- Job: reinforces the open lower end of a landing leg on a load-carrying multirotor, where a second tube slides into it.
- Outer leg: square tube, 50 mm outside, 2 mm wall. Datum: its lower end.
- Inner leg: square tube, 45 mm outside, which enters 100 mm deep.
- Two M6 bolts cross both legs in the same direction, on the centre line, 10 and 30 mm above the datum. Each runs through a sleeve in the inner leg, 10 mm in diameter and 45 mm long, which takes the bolt's clamping force.
- Load: sliding sideways at touchdown (600 N on the leg, friction 0.8) puts about 1.8 kN on the mouth of the outer leg, from inside.
- It must slide on by hand over a painted leg.
- Outdoors, with dust and wet grass.
- 80 a year, four in each aircraft.

The inner leg pries at the mouth of a tube with 2 mm walls, so the mouth needs a band round it. Stock 55 mm square tube with 2 mm walls is 51 mm inside. It slides over the 50 mm leg with 1 mm of play and needs no machining inside. Once that play is taken up, two layers of equal thickness share the load, which relieves the leg's wall.

The piece is sawn from 6061-T6, drilled in a jig and painted. It is 40 mm long and sits flush with the leg's end, which puts the two bolts 10 mm either side of its middle. It can therefore go on either way up. The 6.6 mm holes pass through both walls and leave 6.7 mm of metal to each end. The leg's own bolts hold the collar, so it has no fixings of its own.

The model, in build123d:

```python
"""Leg collar. X points up the leg; the origin is at the collar's middle, 20 mm above the leg's lower end."""

import math
from build123d import *

SIDES = (-1, 1)
X, Y, Z = Vector(1, 0, 0), Vector(0, 1, 0), Vector(0, 0, 1)
DOWN = (Align.CENTER, Align.CENTER, Align.MAX)
DIAGONAL = math.cos(math.radians(45))
BEAM, TIE, BAR, SLEEVE, BRACE, COLLAR = 50, 30, 45, 35, 25, 55
BEAM_TUBE = (BEAM, BEAM, 3, 2)
TIE_TUBE = (TIE, TIE, 2, 2.5)
BAR_TUBE = (BAR, BAR, 2, 2)
RACK_TUBE = (TIE, TIE, 3, 2.5)
LEG_TUBE = (BEAM, BEAM, 2, 2)  # leg, collar and sleeve slide over their tubes with 1 mm of play
COLLAR_TUBE = (COLLAR, COLLAR, 2, 2)
SLEEVE_TUBE = (SLEEVE, SLEEVE, 2, 2)
POST_TUBE = (BRACE, SLEEVE, 2, 2)
DIAGONAL_TUBE = (BRACE, BRACE, 2, 2)
FLAT_H = 20
BRACE_TUBE = (BRACE, FLAT_H, 2, 2)
RUNG_TUBE = (TIE, FLAT_H, 2, 2)
PLATE = 3.04
CLEAR = {3: 3.4, 4: 4.5, 5: 5.5, 6: 6.6, 8: 9}
RIVET_HOLE = 4.9
ROTOR_X, BEAM_Y, BEAM_Z = 1000, 850, 615
BEAM_L, TIE_L, BAR_L = 2132, 1760, 1310
RACK_X, INNER_X, OUTER_X, RAIL_X = 305, 600, 865, 442
BEAM_TOP = BEAM_Z + BEAM / 2
TIE_Z = BEAM_TOP + TIE / 2
BAND_T = 1
PAD_T = 15
PAD_LAYERS = 2
PAD_H = PAD_LAYERS * PAD_T
BAR_Z = BAND_T + PAD_H + BAR / 2
BAR_TOP = BAR_Z + BAR / 2
RAIL_Z = BAR_TOP + TIE / 2
RUNG_L, RUNG_YS = 660, range(-750, 751, 250)
LOWER_LEG_L, COLLAR_H, COLLAR_Z, COLLAR_BOLT = 300, 40, 296, 10
UPPER_LEG_L = BEAM_Z - BEAM / 2 - COLLAR_Z + COLLAR_H / 2
UPPER_LEG_Z = BEAM_Z - BEAM / 2 - UPPER_LEG_L / 2
LOWER_LEG_Z = BAR_TOP + LOWER_LEG_L / 2
KNEE = 165
LEG_PLATE_BOLTS = ((-14, 0), (14, 0), (0, -45), (0, -70))
FOOT_BOLTS = ((-22, 0), (22, 0), (0, 55))
CRUSH_HOLE = 10.2
PILLAR_HOLE = 8.2
CLAMP_BOLT = 33
SPLICE_L, SPLICE_BOLT, SHORT_SPLICE_L = 180, 60, 90
POST_L = TIE_Z - RAIL_Z - SLEEVE
POST_Z = (TIE_Z + RAIL_Z) / 2
POST_BOLTS = (35, 79)
CLEAT_BOLT = 18
CLEAT_Y = BRACE / 2 + CLEAT_BOLT
LINK = 60
DIAGONAL_X = OUTER_X - SLEEVE / 2 - CLEAT_BOLT
DIAGONAL_Z = TIE_Z - (DIAGONAL_X - INNER_X)
DIAGONAL_SPAN, DIAGONAL_END = (DIAGONAL_X - INNER_X) / DIAGONAL, 12
BRACE_X = 490
BRACE_Y = BEAM_Y - (BRACE_X - RACK_X)
BRACE_SPAN, BRACE_END = (BRACE_X - RACK_X) / DIAGONAL, 18
STRUT_XS = (RACK_X - TIE / 2, INNER_X - SLEEVE / 2 - PLATE)
STRUT_SPAN, STRUT_END = STRUT_XS[1] - STRUT_XS[0] - 2 * CLEAT_BOLT, 10
PEG_X = 52
PEG_HOLE = 14
ESC_X = 711
ESC_BOLTS = [(i * 62, j * 15) for i in SIDES for j in SIDES]
BAY_X, BAY_Y = (RAIL_X + INNER_X) / 2, 342
TRAY_RIVETS = [(i * 170, j * (INNER_X - BAY_X)) for i in SIDES for j in SIDES]
PACK_FUSE_Y = 62
PACK_FUSE_EAR = 44
CARGO = 45
CARGO_L = 1850
BUNDLE_X = 206
CARGO_TUBE = (CARGO, CARGO, 2.5, 4)
LASH_T = 1.5
LASH_HOLE = CLEAR[5]
LASH_XS = (CARGO / 2 + LASH_T / 2, BUNDLE_X - 1.5 * CARGO - LASH_T / 2, BUNDLE_X + 1.5 * CARGO + LASH_T / 2)
GNSS_X = 66
STAND_SPAN = 54
STAND_RIVET = (18, 14)
CONVERTER_Y = 80
CONVERTER_BOLT = 25
DECK_HANGERS = (-410, -180, 180, 410)
STOP_RIVET = 18


def through(axis, d, *spots):
    """Holes through both walls, along Y or Z; a spot is x, or x and the offset across."""
    return [(axis, d, *(s if isinstance(s, tuple) else (s, 0)), True) for s in spots]


def one_wall(axis, d, *spots):
    """Holes in the one wall that faces along axis."""
    return [(*hole[:4], False) for hole in through(axis, d, *spots)]


def pillared(axis, *spots):
    """Bolt holes whose pillar goes in through the wall that faces along axis and stands on the other."""
    return one_wall(axis, PILLAR_HOLE, *spots) + one_wall(-axis, CLEAR[5], *spots)


def both(*xs):
    return [s * x for x in xs for s in SIDES]


def mouth(section, hole):
    """Where a hole enters its tube."""
    axis, _, x, across, _ = hole
    return X * x + axis * (section[0 if axis.Y else 1] / 2) + (Z if axis.Y else Y) * across


def centred(length):
    return -length / 2, length / 2


CLAMP_RIVETS = one_wall(Z, RIVET_HOLE, *both(BEAM_Y))
RAIL_RIVETS = CLAMP_RIVETS + one_wall(Z, RIVET_HOLE, *both(*(BAY_Y + u for u, v in TRAY_RIVETS if v > 0)))
BEAM_BOLTS = both(BRACE_X, *(x + u for x in (RACK_X, INNER_X, OUTER_X) for u in both(CLAMP_BOLT)))
BAR_BOLTS = both(*(x + u for x in (RAIL_X, INNER_X) for u in both(CLAMP_BOLT)))
TUBES = {  # section, ends along X, mitre at the first end, holes
    "cross_beam": (BEAM_TUBE, centred(BEAM_L), 0,
                   pillared(Z, *BEAM_BOLTS)
                   + through(Z, PEG_HOLE, *both(ROTOR_X - PEG_X, ROTOR_X + PEG_X))
                   + through(Y, CRUSH_HOLE, *both(RACK_X + KNEE, *(RACK_X + u for u, v in LEG_PLATE_BOLTS if not v)))
                   + through(Y, CLEAR[4], *[(s * (ESC_X + u), v) for u, v in ESC_BOLTS for s in SIDES])),
    "ground_bar": (BAR_TUBE, centred(BAR_L), 0,
                   pillared(Z, *BAR_BOLTS) + through(Y, CRUSH_HOLE, *both(*(RACK_X + u for u, v in FOOT_BOLTS if not v)))),
    "upper_leg": (LEG_TUBE, centred(UPPER_LEG_L), 0,
                  through(Y, CRUSH_HOLE, BEAM_Z - KNEE - UPPER_LEG_Z, *(BEAM_Z + v - UPPER_LEG_Z for _, v in LEG_PLATE_BOLTS if v))
                  + through(Z, CLEAR[6], *(COLLAR_Z + v - UPPER_LEG_Z for v in both(COLLAR_BOLT)))),
    "lower_leg": (BAR_TUBE, centred(LOWER_LEG_L), 0,
                  through(Y, CRUSH_HOLE, *(BAR_Z + v - LOWER_LEG_Z for _, v in FOOT_BOLTS if v))
                  + through(Z, CRUSH_HOLE, *(COLLAR_Z + v - LOWER_LEG_Z for v in both(COLLAR_BOLT)))),
    "leg_collar": (COLLAR_TUBE, centred(COLLAR_H), 0, through(Z, CLEAR[6], *both(COLLAR_BOLT))),
    "inner_tie": (TIE_TUBE, centred(TIE_L), 0, CLAMP_RIVETS + pillared(Y, *both(SPLICE_BOLT))),
    "outer_tie": (TIE_TUBE, centred(TIE_L), 0, CLAMP_RIVETS + pillared(Y, *both(CLEAT_Y))),
    "rack_tie": (RACK_TUBE, centred(TIE_L), 0,
                 CLAMP_RIVETS + pillared(Z, *RUNG_YS) + pillared(-Z, *both(BRACE_Y)) + pillared(-Y, *DECK_HANGERS)
                 + one_wall(-Z, RIVET_HOLE, *both(CONVERTER_Y - CONVERTER_BOLT, CONVERTER_Y + CONVERTER_BOLT))),
    "outer_rail": (TIE_TUBE, centred(TIE_L), 0, RAIL_RIVETS + pillared(Y, *both(SPLICE_BOLT))),
    "inner_rail": (TIE_TUBE, centred(TIE_L), 0, RAIL_RIVETS + one_wall(Z, RIVET_HOLE, *both(*(PACK_FUSE_Y + v for v in both(PACK_FUSE_EAR))))),
    "long_sleeve": (SLEEVE_TUBE, centred(SPLICE_L), 0, through(Y, CLEAR[5], *both(SPLICE_BOLT))),
    "short_sleeve": (SLEEVE_TUBE, centred(SHORT_SPLICE_L), 0, through(Y, CLEAR[5], *both(CLEAT_Y))),
    "middle_post": (POST_TUBE, centred(POST_L), 0,
                    through(Z, PILLAR_HOLE, *both(*(TIE_Z - POST_Z - v for v in POST_BOLTS))) + through(Y, PILLAR_HOLE, DIAGONAL_Z - POST_Z)),
    "side_diagonal": (DIAGONAL_TUBE, (SLEEVE / 2 / DIAGONAL, DIAGONAL_SPAN + DIAGONAL_END), 45, through(Z, PILLAR_HOLE, LINK, DIAGONAL_SPAN)),
    "corner_brace": (BRACE_TUBE, (TIE / 2 / DIAGONAL, BRACE_SPAN + BRACE_END), 45, pillared(Z, LINK, BRACE_SPAN)),
    "cross_strut": (BRACE_TUBE, centred(STRUT_SPAN + 2 * STRUT_END), 0, pillared(-Z, *both(STRUT_SPAN / 2))),
    "rung": (RUNG_TUBE, centred(RUNG_L), 0, pillared(Z, *both(RACK_X)) + through(Z, LASH_HOLE, *both(*LASH_XS))),
    "cargo_tube": (CARGO_TUBE, centred(CARGO_L), 0, []),
}
STAND_HOLES = one_wall(Z, RIVET_HOLE, *[(GNSS_X + u, v) for u in both(STAND_SPAN / 2 + STAND_RIVET[0]) for v in both(STAND_RIVET[1])])
TUBES["front_beam"] = (*TUBES["cross_beam"][:3], TUBES["cross_beam"][3] + STAND_HOLES)
TUBES["rear_beam"] = (*TUBES["front_beam"][:3], TUBES["front_beam"][3] + one_wall(Y, RIVET_HOLE, *both(STOP_RIVET)))
kind = "leg_collar"

section, (start, end), mitre, holes = TUBES[kind]
w, h, wall, r = section
with BuildPart() as piece:
    with BuildSketch(Plane.YZ.offset(start - w * bool(mitre))):
        RectangleRounded(w, h, r)
        if r > wall:
            RectangleRounded(w - 2 * wall, h - 2 * wall, r - wall, mode=Mode.SUBTRACT)
        else:
            Rectangle(w - 2 * wall, h - 2 * wall, mode=Mode.SUBTRACT)
    extrude(amount=end - start + w * bool(mitre))
    if mitre:
        split(bisect_by=Plane(origin=(start, 0, 0), z_dir=(1, -math.tan(math.radians(mitre)), 0)))
    for axis, d, depth in dict.fromkeys((tuple(k[0]), k[1], max(w, h) if k[4] else wall + 1) for k in holes):
        with Locations(*[Plane(origin=mouth(section, k), z_dir=axis) for k in holes
                         if (tuple(k[0]), k[1], max(w, h) if k[4] else wall + 1) == (axis, d, depth)]):
            Cylinder(d / 2, depth, align=DOWN, mode=Mode.SUBTRACT)

result = piece.part
```
